This is the face to which one side of a test head is bolted. The head brings six M6 screws, in two columns 204 mm apart and three rows 120 mm apart, centred 17.5 mm below the turning axis, and it must lie flat on the part. Behind stands a steel bar, 30 mm wide and 250 mm high, centred on the axis, with five M8 threads 50 mm apart. The head's face is 144 mm from the ball that carries this side. At acceptance the load is 2.5 kN, with the head upright or turned by 90°. The shop's tumbler takes pieces up to 300 mm long. Production is 80 a year, for clean indoor use.

A flat plate is enough, so it is laser cut from 12 mm S235. The outline of 240 × 285 mm leaves 18 mm outside the columns of screws and still fits the tumbler, which breaks its edges without handwork.

Turned on its side, the head loads the plate with 2.5 kN × 144 mm = 360 N m. Over 204 mm that is 1.8 kN on each column, or 0.6 kN a screw. Between column and bar the plate bends over 87 mm, and a section 285 mm wide and 12 mm thick sees about 22 MPa.

The five M8 holes are countersunk, so their heads do not stand above the face and the test head sits flat. The six M6 threads go right through. The corners have a 20 mm radius.

The model, in CadQuery:

```python
"""Head plate."""

import cadquery as cq

CLEAR = {4: 4.5, 5: 5.5, 6: 6.6, 8: 9, 10: 11, 16: 17.5}
SINK = 2.24  # ISO 10642 head, in thread diameters
CARRIER_X = 52
CARRIER_T = 12
SPACER_W = 68
PLATE_X = CARRIER_X + CARRIER_T + SPACER_W
PLATE_W, PLATE_TOP, PLATE_BOTTOM, PLATE_T, PLATE_R, PLATE_PITCH = 240, 125, -160, 12, 20, 50
PLATE_MIDDLE = (PLATE_TOP + PLATE_BOTTOM) / 2

PLATE_SCREWS = [(k * PLATE_PITCH, 0) for k in range(-2, 3)]

plate = (
    cq.Workplane("YZ", origin=(-PLATE_X - PLATE_T, 0, PLATE_MIDDLE))
    .rect(PLATE_W, PLATE_TOP - PLATE_BOTTOM)
    .extrude(PLATE_T)
    .edges("|X")
    .fillet(PLATE_R)
)

plate = (
    plate.copyWorkplane(cq.Workplane("ZY", origin=(-PLATE_X - PLATE_T, 0, 0)))
    .pushPoints(PLATE_SCREWS)
    .cskHole(CLEAR[8], SINK * 8, 90)
)

# M6, for the head
plate = (
    plate.copyWorkplane(cq.Workplane("YZ", origin=(-PLATE_X, 0, PLATE_MIDDLE)))
    .rarray(PLATE_W - 2 * 18, 120, 2, 3)
    .hole(6)
)

result = plate
```
